On a wheel axle, this part keeps a chain sprocket clear of the bearing housing. The datum is the inboard face of the bearing's inner ring, which is 36.6 mm outside on a 25 mm shaft. The housing ends 7 mm inboard of that face. The sprocket's 7.2 mm wide teeth begin at its flat side, and its chain is 17 mm wide over the pins. The sprocket should sit as close to the bearing as safe running allows, because its pull overhangs. An M10 end bolt at 25 N·m clamps ring, spacer and sprocket together. Some oil and damp reach it; the yearly need is 800.

Length comes first. The chain stands (17 - 7.2) / 2 = 4.9 mm proud of the teeth, and the housing takes 7 mm. A length of 15 mm leaves 3.1 mm of running clearance and keeps the overhang short.

The outside is 32 mm, so the spacer bears on the inner ring alone. The 25.5 mm bore slides over the shaft with 0.25 mm a side.

The bolt clamps with roughly 25 / (0.2 × 0.010) = 12.5 kN. On the end faces inside their 0.5 mm chamfers that is about 62 MPa, which S235 carries easily. It is turned from tube, with little to bore away, and zinc-plated against damp.

CAD program (build123d, mm):

```python
"""Short spacer."""

from build123d import *

SPACER_D, SPACER_BORE, SHORT_SPACER = 32, 25.5, 15
UP = (Align.CENTER, Align.CENTER, Align.MIN)
outside = SPACER_D
bore = SPACER_BORE
length = SHORT_SPACER
edge = 0.5

with BuildPart() as ring:
    Cylinder(outside / 2, length, align=UP)
    chamfer(ring.edges().filter_by(GeomType.CIRCLE), edge)
    Cylinder(bore / 2, length, align=UP, mode=Mode.SUBTRACT)
    chamfer(ring.edges().filter_by(GeomType.CIRCLE).group_by(SortBy.RADIUS)[0], 0.5)

result = ring.part
```
